On a test hand for a tendon-driven orthosis, this bone links the thumb's knuckle to its end joint, 30 mm further on. Both joints turn on parallel 2 by 14 mm steel pins. The bone behind ends in a ball of 10 mm radius with a slot 6.6 mm wide, whose floor lies 6 mm behind the pin; its pin is glued in. The bone in front has a tongue 6 mm thick and 5.5 mm in radius, which turns on its pin and needs a like floor, 6 mm behind the axis, to stop against. The knuckle must move from straight to 55° and stop just beyond, under up to 0.6 N m. A glove and a guide ring made for a thumb 20 mm thick go over the bone, so nothing may stick out. Ten a year.

The bone has to be a smooth thumb outside and a hinge at both ends, so it is a round bar 20 mm thick that ends in a ball about the front joint.

At the rear a tongue 6 mm thick enters the 6.6 mm slot, with a 2.3 mm hole that runs on the 2 mm pin. Two heels on the tongue meet the slot's floor just past straight and just past 55°. At a heel's corner, 4 mm off the pin, 0.6 N m makes 150 N. The heel stands 0.1 mm off the floor and the hole has 0.15 mm of play on the pin, so under load the heel bears on the floor tilted by nearly 4°, on its 6 mm long edge first, not its whole face. At the 45 MPa or so at which PA12 yields, 150 N needs 3.3 mm², a strip 0.6 mm wide: the edge beds in by a few hundredths of a millimetre, and then holds. The stops need no extra parts and stay inside the thumb's outline.

The front ball has a 6.6 mm slot with its floor 6 mm behind the axis, and a blind 2.1 mm hole. The 14 mm pin goes in from one side, is glued, and ends below the surface, so the knit does not catch.

Nylon powder printing gives ball, slot and heels at once, and PA12 is tough enough for repeated knocks on the stops.

The part in CadQuery (millimetres):

```python
"""Dummy thumb first phalanx."""

import math

import cadquery as cq

LEAD_IN = 0.4
PIN_SEAT = 2.1
PIN_RUN = 2.3
FINGERS = ("index", "middle", "ring", "little")
FINGER, LITTLE, THUMB = ((38, 9.5), (25, 8.5), (13, 7.5)), ((32, 8.5), (22, 8.5), (13, 7.5)), ((30, 10), (16, 8.5))
LINKS = {"thumb": THUMB, "index": FINGER, "middle": FINGER, "ring": FINGER, "little": LITTLE}
BEND = {"thumb": (55, 55), **dict.fromkeys(FINGERS, (60, 90, 60))}
OVERSTRETCH = {("thumb", 1): 15}  # every other joint's range starts with its two bones in line
TONGUE_W = 6
TONGUE_R = 5.5
SLOT_W = 6.6
SLOT_FLOOR = 6
HEEL_W = 4
HEEL_GAP = 0.1
JOINT_GAP = 0.5
FINGER_PIN_L = 14


def joint_span(digit, k):
    """The least and the most bend of joint k."""
    back = OVERSTRETCH.get((digit, k), 0)
    return -back, BEND[digit][k] - back


def bore(d, depth, lead=LEAD_IN):
    """A hole with its lead-in, down from z = 0."""
    return (
        cq.Workplane("XZ")
        .polyline([(0, 0), (d / 2 + lead, 0), (d / 2, -lead), (d / 2, -depth), (0, -depth)])
        .close()
        .revolve(360, (0, 0, 0), (0, 1, 0))
    )


def thimble(radius, start, end):
    """A bar along X whose nose is a ball about end, with a small flat at its tip."""

    def nose(angle):
        a = math.radians(angle)
        return end + radius * math.cos(a), radius * math.sin(a)

    return (
        cq.Workplane("XZ")
        .moveTo(start, 0)
        .lineTo(start, radius)
        .lineTo(end, radius)
        .threePointArc(nose(48), nose(6))
        .lineTo(nose(6)[0], 0)
        .close()
        .revolve(360, (0, 0, 0), (1, 0, 0))
    )


def knuckle_fork(radius, start, end):
    """A bar that ends in a slotted ball, with a blind hole for the pin."""
    return thimble(radius, start, end).cut(fork_slot(radius).translate((end, 0, 0)))


def fork_slot(radius):
    pin_hole = bore(PIN_SEAT, radius + 0.1 + FINGER_PIN_L / 2, 0.6).translate((0, 0, radius + 0.1))
    return (
        cq.Workplane("XY")
        .box(4 * radius, 4 * radius, SLOT_W, centered=(False, True, True))
        .translate((-SLOT_FLOOR, 0, 0))
        .union(pin_hole)
    )


def tongue(shoulder, span, hole):
    """Its two heels meet the floor of the slot just past each end of its span."""
    heel = HEEL_GAP - SLOT_FLOOR
    blade = (
        cq.Workplane("XY")
        .moveTo(shoulder + 0.5, -TONGUE_R)
        .lineTo(0, -TONGUE_R)
        .threePointArc((-TONGUE_R, 0), (0, TONGUE_R))
        .lineTo(shoulder + 0.5, TONGUE_R)
        .close()
        .extrude(TONGUE_W / 2, both=True)
    )
    for side, angle in ((1, span[0]), (-1, span[1])):
        blade = blade.union(
            cq.Workplane("XY")
            .polyline([(0, 0), (0, side * TONGUE_R), (heel, side * HEEL_W), (heel, 0)])
            .close()
            .extrude(TONGUE_W / 2, both=True)
            .rotate((0, 0, 0), (0, 0, 1), angle)
        )
    return (
        blade.cut(cq.Workplane("XY").circle(hole / 2).extrude(TONGUE_W, both=True))
        .edges("%CIRCLE")
        .edges(cq.selectors.RadiusNthSelector(0))
        .chamfer(0.3)
    )


digit = "thumb"
k = 0

links = LINKS[digit]
(length, radius), shoulder = links[k], links[max(k - 1, 0)][1] + JOINT_GAP

result = tongue(shoulder, joint_span(digit, k), PIN_RUN).union(knuckle_fork(radius, shoulder, length))
```
